Rear end of an IP65 servomotor: bearing, encoder, wiring and connectors. Datum: front joint on the shaft axis, z rearward, connectors toward +x.

- Motor tube: bore 96, 6.5 deep; 1.5 O-ring; dowel 3, 3.5 proud at (49.5, 26.5); M5 tie bolts, 106 circle, diagonals, heads on a 5 mm wall.
- Bearing 17 x 40 x 12, front at z -0.2; its clamp's M4 screws at (0, ±30).
- Encoder 50 x 36: M3 at radius 30, 55° and 235°, z 16.
- Earth lug: M4 at radius 36, -10°, z 16.
- Socket plate: M3 at (-43, ±26), z 40.
- Grommets: 10 mm holes, 5 mm wall, radius 36, -40° and 20°.
- Connectors: y ±20, z 64.5; flange 38.1 square, tail 28.6, M3 on a 29.4 square.
- Cover: M4 at radius 48 on the axes, over 1.5 mm sponge.

Bearing load 212 N. Make 3,000 yearly.

One casting can carry all these seats at their different heights, so I die-cast it in A380 and machine only the faces that matter.

A 5 mm wall closes the front. From it rises a 50 mm hub with 5 mm of metal around the bearing. The seat is 11.8 mm deep, so the bearing stands 0.2 mm out and its clamp bears on it, not on the wall. Encoder and earth bosses end at the hub's height and are faced with it.

The room behind is octagonal, with 1° of draft inside and 0.5° outside, so its walls thin from 4 mm in front to 3.3 mm at the rim. The connector side has a flat pad with a thicker wall, which gives the M3 screws at least 5 mm of thread. At 91.5 mm long, the housing leaves about 7 mm of pad behind the connector flanges.

Four ribs take the cover screws. Their tops stand 1 mm above the rim, so the sponge is always pressed from 1.5 to 1 mm. Left bare, they also earth the cover.

The spigot is 95.92 mm and squeezes its O-ring by 23 %. It is turned together with the bearing seat.

CAD program (CadQuery, mm):

```python
"""Rear housing."""

import cadquery as cq
from math import cos, radians, sin, sqrt, tan

LEAD_IN = 0.5
FLANGE_T = 16
CORE_DRAFT, CAST_R = 2, 1
REAR_REGISTER = 96
SPIGOT_PLAY = 0.08
SPIGOT_L = 6
SPIGOT_WALL = 4
GROOVE_W = 2.15
GROOVE_DEPTH = 1.15
GROOVE_FROM = 1.5
TIE_CIRCLE = 106
TIE_HOLE = 5.5
DOWEL_XY = (49.5, 26.5)
DOWEL_HOLE = 3.1
DOWEL_HOLE_L = 4
FINNED_L = 106.5
BODY = 106.4
FLAT = 70
REAR_AT, REAR_L, REAR_DRAFT = FLANGE_T + FINNED_L, 91.5, 0.5
PAD_X, PAD_W, PAD_FROM = 54, 80, 21.5
WALL, PAD_WALL, BULKHEAD, ROOM_DRAFT, RIB_DRAFT, FLOOR_R = 4, 5.6, 5, 1, 0.6, 0.8
REAR_HUB_D, REAR_HUB_H, REAR_SHOULDER_D = 50, 16, 34
BOSS_D = 8
COVER_SCREW_R = 48
COVER_SCREW = 4
M4_HOLE = 4.5
M4_TAP = 10.5
M4_DRILL = 13
M3_TAP = 8
M3_DRILL = 10
GROMMET_R = 36
GROMMET_ANGLES = (-40, 20)
GROMMET_HOLE = 10
EARTH_R = 36
EARTH_ANGLE = -10
EARTH_BOSS_D = 9
EARTH_TAP = 8
EARTH_DRILL = 10.5
FOAM_FITTED = 1
STOP_R = 50.5
SOCKET_AT, SOCKET_SPACING = 187, 40
SOCKET_SCREWS = 29.4
SOCKET_HOLE = 29.5
REAR_BEARING = (17, 40, 12, 24.4)
BEARING_PROUD = 0.2  # the rear bearing stands out of its seat, so that the retainer clamps it
RETAINER_SCREW_R = 30
ENCODER_SCREW_R = 30
ENCODER_ANGLE = 55
POST_XY, POST_H, POST_L, POST_W = [(-43, -26), (-43, 26)], 40, 7, 6.5
DIAGONALS, SIDES = (45, 135, 225, 315), (0, 90, 180, 270)


def polar(r, angle):
    return r * cos(radians(angle)), r * sin(radians(angle))


def slope(length, angle):
    return length * tan(radians(angle))


TIE_XY = [polar(TIE_CIRCLE / 2, a) for a in DIAGONALS]
COVER_XY = [polar(COVER_SCREW_R, a) for a in SIDES]
RETAINER_XY = [(0, RETAINER_SCREW_R), (0, -RETAINER_SCREW_R)]
ENCODER_XY = [polar(r, ENCODER_ANGLE) for r in (ENCODER_SCREW_R, -ENCODER_SCREW_R)]
EARTH_XY = polar(EARTH_R, EARTH_ANGLE)
GROMMET_XY = [polar(GROMMET_R, a) for a in GROMMET_ANGLES]
SOCKET_YZ = [(y, SOCKET_AT - REAR_AT) for y in (-SOCKET_SPACING / 2, SOCKET_SPACING / 2)]
SOCKET_SCREW_XY = [polar(SOCKET_SCREWS / sqrt(2), a) for a in DIAGONALS]


def turned(points):
    """A round piece from its (r, z) outline."""
    return cq.Workplane("XZ").polyline(points).close().revolve(360, (0, 0, 0), (0, 1, 0))


def octagon(half, flat):
    return [(half, -flat), (half, flat), (flat, half), (-flat, half), (-half, flat), (-half, -flat), (-flat, -half), (flat, -half)]


def spigot_points(register):
    """(r, height over the joint face) along a spigot's outside, with its O-ring groove."""
    r, root = (register - SPIGOT_PLAY) / 2, register / 2 - GROOVE_DEPTH
    return [(r, 0), (r, GROOVE_FROM), (root, GROOVE_FROM), (root, GROOVE_FROM + GROOVE_W), (r, GROOVE_FROM + GROOVE_W),
            (r, SPIGOT_L - LEAD_IN), (r - LEAD_IN, SPIGOT_L)]


def body_points(grow):
    """The rear housing's octagon, grown by so much on every face."""
    return octagon(BODY / 2 + grow, FLAT / 2 + slope(grow, 22.5))


def room_points(grow):
    """The octagon inside it, with the thicker wall under the receptacles."""
    points, x = body_points(grow - WALL), BODY / 2 - PAD_WALL + grow
    y = sum(points[1]) - x
    return [(x, -y), (x, y), *points[2:]]


def room_section(z):
    """The room behind the bulkhead, with a rib on each flat for a cover screw."""
    points = room_points(slope(z - BULKHEAD, ROOM_DRAFT))
    return (
        cq.Sketch()
        .polygon([*points, points[0]])
        .push(COVER_XY)
        .circle(BOSS_D / 2 + slope(REAR_L + 1 - z, RIB_DRAFT), mode="s")
        .reset()
        .clean()
        .vertices()
        .fillet(2 * CAST_R)
        .reset()
        .moved(cq.Location((0, 0, z)))
    )


def rear_housing_blank():
    """The die casting without its bores."""
    inside, pad_l = REAR_REGISTER / 2 - SPIGOT_WALL, REAR_L - PAD_FROM
    hub_h, post_h = REAR_HUB_H - BULKHEAD, POST_H - BULKHEAD
    foot = slope(hub_h, CORE_DRAFT)
    post_w = POST_W + 2 * slope(post_h, ROOM_DRAFT)

    def floor():
        return cq.Workplane("XY", origin=(0, 0, BULKHEAD))

    hub = floor().circle(REAR_HUB_D / 2 + foot).extrude(hub_h, taper=CORE_DRAFT)
    earth_boss = floor().pushPoints([EARTH_XY]).circle(EARTH_BOSS_D / 2 + foot).extrude(hub_h, taper=CORE_DRAFT)
    encoder_bosses = (
        floor()
        .slot2D(2 * ENCODER_SCREW_R + BOSS_D + 2 * foot, BOSS_D + 2 * foot, ENCODER_ANGLE)
        .extrude(hub_h, taper=CORE_DRAFT)
    )
    posts = (
        floor()
        .pushPoints([(x - POST_L / 2, y) for x, y in POST_XY])
        .slot2D(POST_L + post_w, post_w)
        .extrude(post_h, taper=ROOM_DRAFT)
    )
    room = (
        cq.Workplane("XY")
        .placeSketch(room_section(BULKHEAD), room_section(REAR_L + 1))
        .loft(ruled=True)
        .cut(hub)
        .cut(earth_boss)
        .cut(encoder_bosses)
        .cut(posts)
        .edges("<Z")
        .fillet(FLOOR_R)
    )

    body = (
        cq.Workplane("XY")
        .polyline(body_points(0))
        .close()
        .workplane(offset=REAR_L)
        .polyline(body_points(slope(REAR_L, REAR_DRAFT)))
        .close()
        .loft(ruled=True)
    )
    y0, y1 = PAD_W / 2 - slope(pad_l, REAR_DRAFT), PAD_W / 2
    pad = (
        cq.Workplane("YZ")
        .polyline([(-y0, PAD_FROM), (y0, PAD_FROM), (y1, REAR_L), (-y1, REAR_L)])
        .close()
        .extrude(PAD_X)
    )
    spigot = turned([
        (inside, 0), *[(r, -h) for r, h in spigot_points(REAR_REGISTER)],
        (inside + slope(SPIGOT_L, CORE_DRAFT), -SPIGOT_L)])
    return body.union(pad).cut(room).union(spigot)


def pins(places, d, length, z=0):
    """Round cutters at places, from height z."""
    return cq.Workplane("XY", origin=(0, 0, z)).pushPoints(places).circle(d / 2).extrude(length)


TAPPED_BOSSES = [(COVER_XY, REAR_L, COVER_SCREW, 3.3, M4_TAP, M4_DRILL), ([EARTH_XY], REAR_HUB_H, 4, 3.3, EARTH_TAP, EARTH_DRILL),
                 (ENCODER_XY, REAR_HUB_H, 3, 2.5, M3_TAP, M3_DRILL), (POST_XY, POST_H, 3, 2.5, M3_TAP, M3_DRILL)]

seat_r, width = REAR_BEARING[1] / 2, REAR_BEARING[2] - BEARING_PROUD
housing = rear_housing_blank().cut(turned([
    (0, 0), (seat_r + LEAD_IN, 0), (seat_r, LEAD_IN), (seat_r, width), (REAR_SHOULDER_D / 2, width),
    (REAR_SHOULDER_D / 2, REAR_HUB_H), (0, REAR_HUB_H)]))
housing = housing.cut(
    cq.Workplane("XY", origin=(0, 0, REAR_L)).circle(BODY).circle(STOP_R).extrude(-FOAM_FITTED)
)
for places, d in ((TIE_XY, TIE_HOLE), (RETAINER_XY, M4_HOLE), (GROMMET_XY, GROMMET_HOLE)):
    housing = housing.cut(pins(places, d, BULKHEAD))
housing = housing.cut(pins([DOWEL_XY], DOWEL_HOLE, DOWEL_HOLE_L))
for places, z, d, core, tapped, drilled in TAPPED_BOSSES:
    housing = housing.cut(pins(places, d, -tapped, z)).cut(pins(places, core, -drilled, z))
sockets = (
    cq.Workplane("YZ", origin=(PAD_X, 0, 0))
    .pushPoints(SOCKET_YZ)
    .circle(SOCKET_HOLE / 2)
    .extrude(-2 * PAD_WALL)
)
socket_screws = (
    cq.Workplane("YZ", origin=(PAD_X, 0, 0))
    .pushPoints([(y + u, z + v) for y, z in SOCKET_YZ for u, v in SOCKET_SCREW_XY])
    .circle(3 / 2)
    .extrude(-2 * PAD_WALL)
)

result = housing.cut(sockets).cut(socket_screws)
```
